Pad at the end of a gripper bar, which holds a 200 mm wafer by its rim while it is turned over.

- Datum: the wafer's nominal rim and the bar's face; sizes are radial (outward positive) and heights above the bar.
- Wafer: 0.725 mm thick. Touch it only within 3 mm of the rim. A wafer laid up to 3 mm off must be led back.
- Bar end: 14 mm wide, 4 mm thick, from -4 to +8.5 mm. Two holes for M2 screws, countersunk from the bar's far side, lie at +5.5 mm, 3 mm to each side of the middle.
- Facing bars stand 15 mm apart when open, with 3 mm to stay free between the pads for the wafer. Empty, they must stop 9 mm apart, pad on pad.
- The facing pad is 6 mm high outside the rim. Its land rises from 4.25 mm at -4 to 4.5 mm at +2. A notch in it, 4.4 mm wide, runs from its inner end to +4.4, with its floor at 2.9 mm.
- Force: up to 19 N a pad.
- Clean room, wiped with alcohol; changed from outside. 160 a year.

This pad must clamp a rim, guide it and mesh with the pad opposite. It is milled from PEEK, which is clean against the wafer and withstands alcohol.

The land falls inward by 0.25 mm over 6 mm, or 2.4°, like the one it faces. A flat wafer therefore touches at its rim only, although the pad reaches 4 mm in. With a wafer between the lands, the bars stand 2 × 4.42 + 0.725 = 9.56 mm apart. That is 0.56 mm more than when empty, so the pads' stop never takes the grip.

A tooth 3.6 mm wide carries a ramp from 2 to 3.6 mm outside the rim, which leads a misplaced wafer inward. It enters the opposite notch with 0.4 mm a side. Round the tooth the pad is only 3 mm high; there the facing pad's 6 mm top lands and gives the 9 mm stop.

So thin a base holds little plastic thread. Two M2 inserts are pressed in from above, and their flanges, sunk below the stop face, clamp the pad to the bar.

The part in CadQuery (millimetres):

```python
"""Tooth pad. Its lip faces the land of the fork pad opposite, and its tooth enters that pad's notch; with no wafer, that pad's top stops on its base."""

import cadquery as cq

INSERT_HOLE = 3.1
INSERT_SEAT = (4.4, 0.8)
PAD_W = 14
PAD_IN = -4
PAD_OUT = 8.5
PAD_H, PAD_BASE, PAD_RAMP = 6, 3, (2, 3.6)
PAD_LAND = (4.25, 4.5)  # heights inside and at the ramp's foot: a wafer's rim between the lands keeps the pads 0.56 apart
PAD_LIP, TOOTH_W, TOOTH_END, TOOTH_R = 1.5, 3.6, 4, 1
PAD_SCREWS = [(5.5, -3), (5.5, 3)]


def pad_profile():
    """The land falls inward, so that only the wafer's rim touches it; the ramp leads a wafer that is laid aside onto it."""
    (foot, crest), (low, high) = PAD_RAMP, PAD_LAND
    return (
        cq.Workplane("XZ")
        .polyline([(PAD_IN, 0), (PAD_OUT, 0), (PAD_OUT, PAD_H), (crest, PAD_H), (foot, high), (PAD_IN, low)])
        .close()
    )


half = [(PAD_OUT, PAD_W), (PAD_LIP, PAD_W), (PAD_LIP, TOOTH_W / 2), (TOOTH_END, TOOTH_W / 2)]
opening = (
    cq.Workplane("XY", origin=(0, 0, PAD_BASE))
    .polyline(half + [(x, -y) for x, y in half[::-1]])
    .close()
    .extrude(PAD_H)
    .edges("|Z")
    .edges(cq.selectors.BoxSelector((PAD_LIP - 1, -TOOTH_W, 0), (TOOTH_END + 1, TOOTH_W, PAD_BASE + PAD_H)))
    .fillet(TOOTH_R)
)

pad = (
    pad_profile()
    .extrude(PAD_W / 2, both=True)
    .cut(opening)
    .copyWorkplane(cq.Workplane("XY", origin=(0, 0, PAD_BASE)))
    .pushPoints(PAD_SCREWS)
    .cboreHole(INSERT_HOLE, *INSERT_SEAT)  # the inserts' flanges clamp it on the bar
)

result = pad
```
